Two of these blades lift one corner of a 103 g toy drone. This hand is for the rotors that turn clockwise seen from above.

- Pivot: an upright post 2.5 across, 6 mm from the rotor axis. This is the datum.
- The root sits between two plates 2.1 apart.
- On the rotor axis stands a boss 4.2 across. The blade must swing at least 110° each way from straight before it is stopped.
- Rotor radius: no more than 60 mm.
- Lift: 0.13 N per blade at 5,700 rpm. Top speed is 7,350 rpm.
- It will strike fingers, furniture and floors, and must neither cut nor shatter.
- Both blades of a rotor must balance without trimming.
- 800,000 a year of this hand.

PP bends and springs back where a stiffer plastic would snap, and it is light. At about 0.4 g the blade pulls on its post with some 7 N at top speed. Moulding makes every blade alike, which is what balance needs.

The tip is 51 mm from the pivot, so the rotor's radius is 57. The chord is about 12.5 mm near the root and 6 at the tip. Pitch falls from 19.5° at 15 mm out to about 14° at the tip, because the tip moves faster through the same downwash. The section is cambered and about 1 mm thick, with a round nose and a blunt tail of about 0.5, which is kinder to fingers than a sharp edge.

The root is a disc 6 across and 1.8 thick, 0.15 clear of each plate, with a 2.7 bore that turns freely. A neck 4.6 wide lets it swing well back before it meets the boss. The shape is the anticlockwise blade mirrored.

The part in build123d (millimetres):

```python
"""Propeller blade B. Turns clockwise."""

import functools
import math
from build123d import *

PIVOT_BORE = 2.7
BLADE_ROOT_D = 6
BLADE_ROOT_THICK = 1.8
BLADE_NECK = (9.5, 4.6)
BLADE_TIP = 51
BLADE_PLAN = ((3.8, -3.8), (13, -7.5), (BLADE_TIP, -3.2), (BLADE_TIP, 3.2), (13, 5.2), (3.8, 2.7))  # leading edge at +y
BLADE_ROWS = ((2, 0, 0, -4, 3, 0, 1.2, 1.1), (6, 3, 0.05, -4.8, 3.4, 0.05, 1.2, 0.8), (10, 14, 0.05, -6.3, 4.4, 0.3, 1.1, 0.7),
              (15, 19.5, -0.1, -7.3, 5.1, 0.7, 1.05, 0.6), (34, 16.5, -0.65, -5.15, 4.1, 0.55, 1, 0.5), (53, 14, -1.6, -3, 3.1, 0.3, 0.85, 0.5))
AEROFOIL = ((1.05, -0.2), (1, 0), (0.86, 0.6), (0.6, 0.92), (0.3, 1), (0.15, 0.85), (0.07, 0.5), (0.025, 0), (0, -0.55), (-0.01, -0.8))


def tan(angle):
    return math.tan(math.radians(angle))


def blade_section(x, row, side):
    """All under the aerofoil's upper (1), mean (0) or lower (-1) line."""
    _, pitch, height, tail, nose, camber, thick, edge = row
    line = []
    for share, swell in AEROFOIL:
        y = nose - share * (nose - tail)
        line.append(Vector(x, y, height + y * tan(pitch) + 4 * camber * share * (1 - share) + side * (edge + swell * (thick - edge)) / 2))
    skirt = [line[-1], Vector(x, 20, line[-1].Z), Vector(x, 20, -20), Vector(x, -20, -20), Vector(x, -20, line[0].Z), line[0]]
    return Wire([Edge.make_spline(line, parameters=[-share for share, _ in AEROFOIL]), *Wire.make_polygon(skirt, close=False).edges()])


def under_blade(side):
    """The twist at the root, and the long taper beyond it."""
    sections = [blade_section(row[0], row, side) for row in BLADE_ROWS]
    return Solid.make_loft(sections[:4]) + Solid.make_loft(sections[3:])


@functools.cache
def make_blade_a():
    """Turns anticlockwise seen from above; its pivot is the z axis."""
    with BuildPart() as blade:
        with BuildSketch() as plan:
            Polygon(*BLADE_PLAN, align=None)
            corners = plan.vertices().group_by(Axis.X)
            for group, radius in zip(corners, (0.8, 9, 2.2)):
                fillet([v for v in plan.vertices() if any(v.distance_to(c) < 0.01 for c in group)], radius)
        extrude(amount=8, both=True)
        add(under_blade(1), mode=Mode.INTERSECT)
        add(under_blade(-1), mode=Mode.SUBTRACT)
        with BuildSketch():
            Circle(BLADE_ROOT_D / 2)
            with Locations((BLADE_NECK[0] / 2, 0)):
                SlotOverall(*BLADE_NECK)
            Circle(PIVOT_BORE / 2, mode=Mode.SUBTRACT)
        extrude(amount=BLADE_ROOT_THICK / 2, both=True)
    return blade.part


with BuildPart() as blade:
    add(make_blade_a())
    mirror(about=Plane.XZ, mode=Mode.REPLACE)

result = blade.part
```
